At a robot arm's elbow, a round pocket gives access to the screws and oil plugs of a gear unit. Close it so that dirt and fingers stay out, and so that a fitter can open it with a hex key.

The pocket is 274 mm across, in a flat machined hub 314 mm across. Six M6 threads, 14 mm deep, lie evenly on a 294 mm circle in the hub's face. Nothing inside comes near the opening, and the gear's oil is sealed off behind its own plugs.

Someone may lean on the middle with 500 N. It should give less than 1 mm and not stay dented. The elbow is 1,150 mm from the shoulder that lifts it, so weight matters. Painted, indoors, 60 a year.

Only dirt and a leaning hand act on this cover; it holds no oil and needs no seal groove. A flat disc is enough, laser-cut from 6061-T6 with its edges deburred for the paint.

It covers the hub's full 314 mm, so no step is left to catch dirt. Six 6.6 mm holes on the 294 mm circle take M6 screws, in the middle of the 20 mm land round the pocket.

Thickness comes from the 500 N. Taken as a disc held freely at the screw circle, 6 mm of aluminium gives 0.4 mm in the middle. Sag falls with the cube of thickness, so 4 mm would give about 1.3 mm and miss the limit.

The disc weighs 1.3 kg. In steel of the same thickness it would be 3.6 kg, out at the end of the link.

CAD program (FreeCAD, mm):

```python
"""Elbow cover."""

import math
import FreeCAD as App
import Part
from FreeCAD import Vector


def polar(r, angle, at=(0, 0)):
    return at[0] + r * math.cos(math.radians(angle)), at[1] + r * math.sin(math.radians(angle))


def ring(d, count, at=(0, 0), start=None):
    """A bolt circle; it straddles the x axis unless a start angle is given."""
    return [polar(d / 2, (180 / count if start is None else start) + 360 * k / count, at) for k in range(count)]


CLEAR = {3: 3.4, 4: 4.5, 5: 5.5, 6: 6.6, 8: 9, 10: 11, 12: 13.5, 16: 17.5, 20: 22, 24: 26}
HOSE_PORT_D = (48, 92)
LINK_HUBS = (378, 314)
LINK_POCKETS = (336, 274)
HUB_COVER_HOLES = [ring((hub + pocket) / 2, 6) for hub, pocket in zip(LINK_HUBS, LINK_POCKETS)]
HUB_COVER_T = 6
CLAMP_PITCH = 64
CLAMP_HOLES = ring(CLAMP_PITCH, 2, start=0)


def boss(d, a, b, at=(0, 0)):
    return Part.makeCylinder(d / 2, b - a, Vector(at[0], at[1], a))


def holes(shape, d, a, b, at=((0, 0),)):
    return shape.cut([boss(d, a, b, p) for p in at])


k = 1

cover = boss(LINK_HUBS[k], 0, HUB_COVER_T)
cover = holes(cover, CLEAR[6], 0, HUB_COVER_T, at=HUB_COVER_HOLES[k])
if k == 0:
    cover = holes(cover, HOSE_PORT_D[0], 0, HUB_COVER_T)
    cover = holes(cover, 6, 0, HUB_COVER_T, at=CLAMP_HOLES)

result = cover
Part.show(result)
```
